This body joins an electric cylinder to two sliding shafts that carry its load. Datum: the cylinder's axis, with y forward from the body's rear end.

- Cylinder: 75 mm square, front face at y = 111, spigot 52 mm. Four M8 x 40 socket screws on a 56.5 mm square enter it by 14.5 mm from the front. Thrust 7 kN both ways.
- Shafts: 20 mm, at x = ±59.5. Each has pressed bushings, 28 x 30 mm, at y = 4 to 34 and 148 to 178, with 4 mm wipers outside them, flush. Each front bushing carries 370 N.
- Machine below, at z = -42.5: M8 at x = ±52.5, y = 41 and 141; 6 mm dowels at x = ±52.5, y = 91.
- Machine at either side: M8 on a 56.5 mm square about y = 91.
- One flush M6 grease nipple per shaft.
- At most 3.2 kg; 5 to 40 °C; 1,200 a year.

Bearings beside the cylinder and ahead of it, with its mounting face between them, make an H seen from above. That outline is constant over the height, so the part is a slice of an extrusion. At 1,200 a year the die pays, because a slice starts at 3.4 kg and a solid block at 6.3. Aluminium gives about 2.7 kg finished.

The web is 34 mm thick, which leaves 25.5 mm under the M8 heads and the required 14.5 mm of screw in the cylinder. At 7 kN it bends at about 24 MPa across the 52 mm bore. A shallow step, 30 mm wide, makes the cylinder bear only beside it, near the screws.

The slot is 85.5 mm wide, 5 mm clear of the cylinder on each side. The legs keep 2.2 mm of wall outside the bushings. Each bore narrows to 22 mm between its seats, which gives the bushings a shoulder and leaves a grease room. The nipple ports enter 12 mm below the shafts' centres, where the wall is thicker.

CAD program (build123d, mm):

```python
"""Housing. Origin: on the cylinder's axis, in the plane of the legs' rear ends."""

from math import radians, tan
from build123d import *

LEAD_IN = 0.3  # chamfer at the mouth of every seat
TAP_DRILL = {6: 5, 8: 6.8, 10: 8.5, 16: 14.5, 30: 28.5}
CLEARANCE = {6: 6.6, 8: 9, 10: 11}
COUNTERBORE = {6: 11, 8: 15, 10: 18}
DRILL_ANGLE = 118
SINK_ANGLE = 90
MOUNT_THREAD = 8
DOWEL_D = 6  # H7, for ISO 2338 pins
DOWEL_DEPTH = 10
REAM_STOCK = 0.2
DOWEL_DRILL_DEPTH = 12
WIDTH = 152
HEIGHT = 85
LENGTH = 182
SLOT_W = 85.5
SLOT_DEPTH = 111
WEB = 34
EDGE_R = 1
RECESS_R = 2  # corners of the front recess
RELIEF_W = 5  # run-out groove in each corner of the slot
RELIEF_ANGLE = 45
RELIEF_R = 1.7
STEP_W = 30  # the cylinder bears only beside this shallow step
STEP_DEPTH = 0.5
SIDE_PAD_H = 0.3  # two low pads stand on each side, a step's width apart; WIDTH is taken over them
SIDE_PAD_W = 27
BOLT_SQUARE = 56.5  # ISO 15552 size 63
SPIGOT_BORE = 52  # centring spigot of a size 63 electric cylinder
SPIGOT_CHAMFER = 1
HEAD_DEPTH = 8.5  # counterbores of the cylinder screws
ROD_SPACING = 119
GREASE_BORE = 22  # between the two bushings of a leg
FOOT_X = 105  # mounting holes in the underside
FOOT_Y = 100
SIDE_Y = LENGTH / 2  # middle of each side's pads, and of the bolt square in them
MOUNT_DEPTH = 16
MOUNT_DRILL_DEPTH = 20
BUSH_L = 30
BUSH_SEAT = 27.995  # K6, as a light-metal housing needs
WIPER_L = 4
NIPPLE_THREAD = 6
NIPPLE_HEAD_H = 3
NIPPLE_RECESS = 15  # room for a socket
NIPPLE_DROP = 12  # below the rods, where the leg's wall is thicker
NIPPLE_THREAD_DEPTH = 8.5
NIPPLE_PORT_DEPTH = 14  # below the recess, into the grease room
ABOVE = (Align.CENTER, Align.CENTER, Align.MIN)
WEB_FRONT = SLOT_DEPTH + WEB
SIDE_X = WIDTH / 2 - SIDE_PAD_H
SEAT_DEPTH = WIPER_L + BUSH_L
RODS = [(side * ROD_SPACING / 2, 0) for side in (-1, 1)]
CORNERS = [(-1, -1), (1, -1), (1, 1), (-1, 1)]
BOLTS = [(u * BOLT_SQUARE / 2, v * BOLT_SQUARE / 2) for u, v in CORNERS]
FOOT_HOLES = [(u * FOOT_X / 2, LENGTH / 2 + v * FOOT_Y / 2) for u, v in CORNERS]
FOOT_DOWELS = [(side * FOOT_X / 2, LENGTH / 2) for side in (-1, 1)]
NIPPLE_Y = LENGTH / 2


def point_length(d):
    """Length of a twist drill's point."""
    return d / 2 / tan(radians(DRILL_ANGLE / 2))


def side_pad(start):
    """Corners of the pad that begins at y = start on the housing's right side."""
    end = start + SIDE_PAD_W
    return [(SIDE_X, start, 0), (WIDTH / 2, start + SIDE_PAD_H, 0), (WIDTH / 2, end - SIDE_PAD_H, 0), (SIDE_X, end, 0)]


def housing_outline():
    """Corners (x, y, radius) of the housing's H section, anticlockwise from above."""
    slot = SLOT_W / 2
    half = [
        (STEP_W / 2 - STEP_DEPTH, SLOT_DEPTH + STEP_DEPTH, 0),
        (STEP_W / 2, SLOT_DEPTH, 0),
        (slot - RELIEF_W, SLOT_DEPTH, RELIEF_R),
        (slot, SLOT_DEPTH + RELIEF_W * tan(radians(RELIEF_ANGLE)), RELIEF_R),
        (slot, 0, EDGE_R),
        (SIDE_X, 0, EDGE_R),
        *side_pad(SIDE_Y - STEP_W / 2 - SIDE_PAD_W),
        *side_pad(SIDE_Y + STEP_W / 2),
        (SIDE_X, LENGTH, EDGE_R),
        (slot, LENGTH, EDGE_R),
        (slot, WEB_FRONT, RECESS_R),
    ]
    return half + [(-x, y, r) for x, y, r in reversed(half)]


def blind_hole(d, depth, drill=None, drill_depth=None):
    """The room of a hole with its chamfer and drill point, from z = 0 downward. A tapped or reamed one ends in its smaller, deeper drilling."""
    if drill:
        bottom = [(0, -drill_depth - point_length(drill)), (drill / 2, -drill_depth), (drill / 2, -depth)]
    else:
        bottom = [(0, -depth - point_length(d))]
    with BuildPart() as hole:
        with BuildSketch(Plane.XZ):
            Polygon((0, 0), *bottom, (d / 2, -depth), (d / 2, -LEAD_IN), (d / 2 + LEAD_IN, 0), align=None)
        revolve(axis=Axis.Z)
    return hole.part


def nipple_place(side):
    """The floor of a grease nipple's recess in the housing, z pointing outward."""
    return Location((side * (SIDE_X - NIPPLE_HEAD_H), NIPPLE_Y, -NIPPLE_DROP), (0, side * 90, 0))


rear = Plane.XZ
front = Plane(origin=(0, LENGTH, 0), x_dir=(1, 0, 0), z_dir=(0, 1, 0))
web_rear, web_front = rear.offset(-SLOT_DEPTH), front.offset(WEB_FRONT - LENGTH)
underside = Plane(origin=(0, 0, -HEIGHT / 2), x_dir=(-1, 0, 0), z_dir=(0, 0, -1))
sides = [Plane(origin=(side * WIDTH / 2, 0, 0), x_dir=(0, 1, 0), z_dir=(side, 0, 0)) for side in (-1, 1)]
tapped = blind_hole(MOUNT_THREAD, MOUNT_DEPTH, TAP_DRILL[MOUNT_THREAD], MOUNT_DRILL_DEPTH)
reamed = blind_hole(DOWEL_D, DOWEL_DEPTH, DOWEL_D - REAM_STOCK, DOWEL_DRILL_DEPTH)
port = blind_hole(NIPPLE_THREAD, NIPPLE_THREAD_DEPTH, TAP_DRILL[NIPPLE_THREAD], NIPPLE_PORT_DEPTH)
with BuildPart() as housing:
    with BuildSketch() as section:
        Polygon(*[(x, y) for x, y, _ in housing_outline()], align=None)
        for x, y, r in housing_outline():
            if r:
                fillet(section.vertices().sort_by_distance((x, y, 0))[0], r)
    extrude(amount=HEIGHT / 2, both=True)
    # Guide bores: at each end a seat for wiper and bushing, with a shoulder; a grease room between
    with Locations(rear), Locations(*RODS):
        Hole(GREASE_BORE / 2, LENGTH)
    with Locations(rear, front), Locations(*RODS):
        CounterSinkHole(BUSH_SEAT / 2, BUSH_SEAT / 2 + LEAD_IN, SEAT_DEPTH, SINK_ANGLE)
    # Cylinder face, ISO 15552 size 63
    with Locations(web_rear, web_front):
        CounterSinkHole(SPIGOT_BORE / 2, SPIGOT_BORE / 2 + SPIGOT_CHAMFER, WEB, SINK_ANGLE)
    with Locations(web_front), Locations(*BOLTS):
        CounterBoreHole(CLEARANCE[MOUNT_THREAD] / 2, COUNTERBORE[MOUNT_THREAD] / 2, HEAD_DEPTH, depth=WEB)
    # Mounting holes and grease ports
    with Locations(underside):
        with Locations(*FOOT_HOLES):
            add(tapped, mode=Mode.SUBTRACT)
        with Locations(*FOOT_DOWELS):
            add(reamed, mode=Mode.SUBTRACT)
    with Locations(*sides):
        with Locations((SIDE_Y, 0)), Locations(*BOLTS):
            add(tapped, mode=Mode.SUBTRACT)
    with Locations(nipple_place(-1), nipple_place(1)):
        Cylinder(NIPPLE_RECESS / 2, NIPPLE_HEAD_H, align=ABOVE, mode=Mode.SUBTRACT)
        add(port, mode=Mode.SUBTRACT)

result = housing.part
```
